On top of a spray cart's electrical cabinet we need a hood that carries the controls. The cabinet's mouth is 149 mm deep and 490 mm wide outside, in polished 304 sheet. It has M4 nuts in its front wall and in the 25 mm returns beside the door at its rear, 9 mm below the edge and 230 mm either side of centre. The door rises 10 mm above that edge, and its seal presses on the hood up to 6 mm above it.

The hood must take six panel units for 22.3 mm holes: emergency stop (40 mm head), start button, two selectors, key switch and a 70 mm beacon. The button, selectors and key switch need an anti-turn notch. They reach up to 52 mm behind the panel and must stay above the cabinet's edge. A box for joystick and display, 70 mm deep, 76 mm high and 486 mm wide, stands on the operator's side of the hood; its leads go down inside. One sensor cable enters from the far side through an M12 gland.

Separate plates close the two ends. The operator stands behind the cart and wears gloves. Spray settles on it. 60 a year.

The hood is one strip of 2 mm polished 304, laser-cut and bent twice: a low wall toward the operator, a top sloping at 26°, and a high far wall. The slope faces the operator and sheds liquid as far as the joystick box, along whose foot it runs off to both ends. At 60 a year bends need no tool of their own.

It laps 18 mm over the cabinet's mouth, and four M4 screws go through the lap. The low wall rises 13 mm above the cabinet's edge, which gives the door's seal a flat face but for the heads of two of these screws. They stand 2.2 mm proud under the seal, which is soft and pressed in by 7 mm there, enough to close over them. Front to back the hood measures 149.5 mm inside on the cabinet's 149 mm: bent sheet strays by a few tenths, and without this 0.5 mm of play the two might not go together. The top is 171 mm long up the slope. The six control holes lie in a row 120 mm up, where the hood is deep enough for 52 mm contact blocks to end above the cabinet's edge. They are 60 to 85 mm apart, with the most room beside the beacon, so a gloved hand finds one at a time. The four notches lie on the upper side of their holes: on the operator's left they would set selectors and key switch a quarter turn off, with their upright position pointing left. The contact blocks then lie along the slope, and end 10 mm above the cabinet's edge and more than 3 mm short of the far wall.

The lower part is left to the joystick box. A 50 × 230 mm opening with rounded corners lets its leads through. The far wall has a 12.3 mm hole for the gland.

The ends stay open for their plates to be welded on. The plates' designer is asked to cut them to this section, 153.5 mm deep outside.

The model, in build123d:

```python
"""Console head: the hood, where it sits on the cart.

+x is forward, away from the operator, +y left and z up; the origin lies on the floor under the drive axle, and the cabinet's edge at z = 880.
"""

import math
from build123d import *

X, Y, Z = Vector(1, 0, 0), Vector(0, 1, 0), Vector(0, 0, 1)
SIDES = (1, -1)  # left, right
CUT = Mode.SUBTRACT
CLEAR = {3: 3.4, 4: 4.5, 5: 5.5, 6: 6.6, 8: 9, 10: 11, 12: 13, 20: 21}  # clearance holes of metric screws
SHEET = 2
BODY_Y = 245
GLAND_HOLE = 12.3
TOWER_X = (-897, -748)
HEAD_PLAY = 0.5  # between the cabinet and the far wall
HEAD_X, HEAD_Y, HEAD_RIM, HEAD_LOW, HEAD_SLOPE = (TOWER_X[0] - SHEET, TOWER_X[1] + SHEET + HEAD_PLAY), BODY_Y + SHEET + 0.2, 862, 893, 26
HEAD_L = (HEAD_X[1] - HEAD_X[0]) / math.cos(math.radians(HEAD_SLOPE))
HEAD_SCREW_Y, HEAD_SCREW_Z = 230, 871
DESK_U = (3, 73)
CONTROL_U, BUTTON_HOLE, BUTTON_NOTCH = 120, 22.3, (13, 3.2)  # IEC 60947-5-1; the notch points up the slope
START_Y, STOP_Y, MODE_Y, KEY_Y, SPRAY_Y, BEACON_Y = -165, -100, -35, 30, 90, 175
LEVEL_LEAD = (0, 915)  # y, z in the head's front wall


def put(at, way=Z, x=None):
    """The place whose origin is at and whose z axis points along way."""
    return Plane(origin=at, z_dir=way, x_dir=x).location


def holes(points, way, d, depth):
    """Flat-bottomed or through holes, drilled from these points along way."""
    with Locations(*[put(p, way) for p in points]):
        Cylinder(d / 2, depth, align=(Align.CENTER, Align.CENTER, Align.MIN), mode=CUT)


def outline(points, plane=Plane.XY, r=0):
    """A closed polygon as a sketch, its corners rounded by r."""
    with BuildSketch(plane) as sketch:
        with BuildLine():
            Polyline(*points, close=True)
        make_face()
        if r:
            fillet(sketch.vertices(), r)
    return sketch.sketch


def rounded(xs, ys, r, plane=Plane.XY):
    return outline([(xs[0], ys[0]), (xs[1], ys[0]), (xs[1], ys[1]), (xs[0], ys[1])], plane, r)


def folded(points, t, plane, r=None):
    """The section of a bent sheet: one face runs through the points, the metal lies to their left; inside radius r or t."""
    r, face = r or t, [Vector(*p) for p in points]
    ways = [(b - a).normalized() for a, b in zip(face, face[1:])]
    lefts = [Z.cross(w) for w in (ways[0], *ways, ways[-1])]
    back = [p + (a + b) * (t / (1 + a.dot(b))) for p, a, b in zip(face, lefts, lefts[1:])]
    with BuildSketch(plane) as sketch:
        with BuildLine():
            Polyline(*face, *back[::-1], close=True)
        make_face()
        for p, q, a, b in zip(face[1:], back[1:], ways, ways[1:]):
            inner, outer = (q, p) if a.cross(b).Z > 0 else (p, q)
            fillet(sketch.vertices().sort_by_distance(inner)[0], r)
            fillet(sketch.vertices().sort_by_distance(outer)[0], r + t)
    return sketch.sketch


def at_y(y):
    """Sketch plane in (x, z); it extrudes toward -y."""
    return Plane.XZ.offset(-y)


def sloped(x, z, angle):
    """The plane through (x, 0, z) whose x axis rises by angle."""
    return Plane(origin=(x, 0, z), x_dir=X.rotate(Axis.Y, -angle), z_dir=Z.rotate(Axis.Y, -angle))


CONSOLE = sloped(HEAD_X[0], HEAD_LOW, HEAD_SLOPE)
HEAD_SECTION = [(HEAD_X[1], HEAD_RIM), (HEAD_X[1], CONSOLE.from_local_coords((HEAD_L, 0)).Z), (HEAD_X[0], HEAD_LOW), (HEAD_X[0], HEAD_RIM)]

rear, front = HEAD_X
with BuildPart() as head:
    extrude(folded(HEAD_SECTION, SHEET, at_y(HEAD_Y - SHEET)), 2 * (HEAD_Y - SHEET), dir=-Y)
    with BuildSketch(CONSOLE):
        with Locations(*[(CONTROL_U, y) for y in (STOP_Y, BEACON_Y)]):
            Circle(BUTTON_HOLE / 2)
        with Locations(*[(CONTROL_U, y) for y in (START_Y, MODE_Y, KEY_Y, SPRAY_Y)]):
            Circle(BUTTON_HOLE / 2)
            Rectangle(*BUTTON_NOTCH, align=(Align.MIN, Align.CENTER))
    extrude(amount=-SHEET, mode=CUT)
    extrude(rounded((DESK_U[0] + 10, DESK_U[1] - 10), (-190, 40), 8, CONSOLE), SHEET, dir=-CONSOLE.z_dir, mode=CUT)  # into the joystick box
    holes([(x, s * HEAD_SCREW_Y, HEAD_SCREW_Z) for x in (rear, front - SHEET) for s in SIDES], X, CLEAR[4], SHEET)
    holes([(front, *LEVEL_LEAD)], -X, GLAND_HOLE, SHEET)

result = head.part
```
